- One of two bearing blocks in which a robot's rear caster bridge swings 3 degrees each way.
- Datum: top of a 3 mm steel plate, on the swing axis's middle line.
- Holds a pressed, flanged polymer bush, 12 mm outside and 12 long, with its axis 4 mm above the datum.
- The plate has a slot 24.4 mm wide under the block (under one of the two it flares over the first 5 mm), and 6.6 mm holes 45 mm either side for M6 x 16 screws from below.
- A battery tray slides over and rests at 14 mm above the datum. On one of the blocks, two M4 screws hold it from behind, 13 mm either side and 7 mm up.
- Keep within 8 mm below the datum, for floor clearance.
- Loads: 220 N up, three times that at a bump; 1,050 N sideways when one caster strikes a step, and with it 700 N along the swing axis, on the bush's flange.
- 4,000 a year.

With its axis only 4 mm above the plate, a 12 mm bush reaches 2 mm below the plate's top. The block therefore has to dip into the slot, and I let that dip do a second job as a key.

It is sawn from 12 x 20 flat bar in 6061. Milling the feet leaves a key 24 mm wide and 6 deep. The bore then has 4 mm of metal above and below. The key takes the 1,050 N sideways on the slot's edge, 7 x 3 mm where the slot flares, at 50 MPa. The two M6 screws hold the block down and, since the slot is open along the axis, also against the 700 N there: tightened to 6 N m they clamp with about 10 kN together, which at a friction of 0.15 holds 1,500 N. The feet are 14 mm high to seat the tray, and 110 mm long to carry the screws.

The bore is reamed parallel to the feet's undersides and square to the bar's wide faces, with a 0.5 mm lead-in on the flange's side. Both blocks have the tray's two threads, so there is only one part to stock.

The model, in build123d:

```python
"""Trunnion block. Drawn on the bottom plate's top, with the bush's flange toward -y. The battery's sled slides over it."""

from build123d import *

PLATE_Z = 35
PLATE_T = 3
PLATE_TOP = PLATE_Z + PLATE_T
BRIDGE_T = 6
BRIDGE_ROOM = 4
STUB_BUSH_D = 12
BLOCK_L, BLOCK_T, BLOCK_H, BLOCK_KEY, BLOCK_BOLTS = 110, 12, BRIDGE_T + 2 * BRIDGE_ROOM, (24, 6), 90  # flat bar 12 x 20; its key stands in a slot of the bottom plate
EAR_X = 13
EAR_Z = PLATE_TOP + BLOCK_H / 2
Y = Vector(0, 1, 0)
Z = Vector(0, 0, 1)
SIDES = (-1, 1)
CUT = Mode.SUBTRACT
ON_BASE = (Align.CENTER, Align.CENTER, Align.MIN)


def block(xs, ys, zs, mode=Mode.ADD):
    """A box between limits; one number stands for a width about zero."""
    spans = [s if isinstance(s, tuple) else (-s / 2, s / 2) for s in (xs, ys, zs)]
    with Locations(tuple(sum(s) / 2 for s in spans)):
        Box(*(abs(b - a) for a, b in spans), mode=mode)


def rod(at, way, d, length, end_d=None, mode=Mode.ADD):
    """A cylinder, or a cone if it ends at another diameter."""
    with Locations(Plane(at, z_dir=way)):
        if end_d:
            Cone(d / 2, end_d / 2, length, align=ON_BASE, mode=mode)
        else:
            Cylinder(d / 2, length, align=ON_BASE, mode=mode)


def hole(at, way, d, depth):
    rod(at, way, d, depth, mode=CUT)


mouth = (0, -BLOCK_T / 2, BRIDGE_ROOM)
with BuildPart() as part:
    block(BLOCK_L, BLOCK_T, (0, BLOCK_H))
    block(BLOCK_KEY[0], BLOCK_T, (-BLOCK_KEY[1], 0))
    hole(mouth, Y, STUB_BUSH_D, BLOCK_T)
    rod(mouth, Y, STUB_BUSH_D + 1, 0.5, STUB_BUSH_D, CUT)
    for side in SIDES:
        hole((side * BLOCK_BOLTS / 2, 0, 0), Z, 6, BLOCK_H)
        hole((side * EAR_X, BLOCK_T / 2, EAR_Z - PLATE_TOP), -Y, 4, BLOCK_T)

result = part.part
```
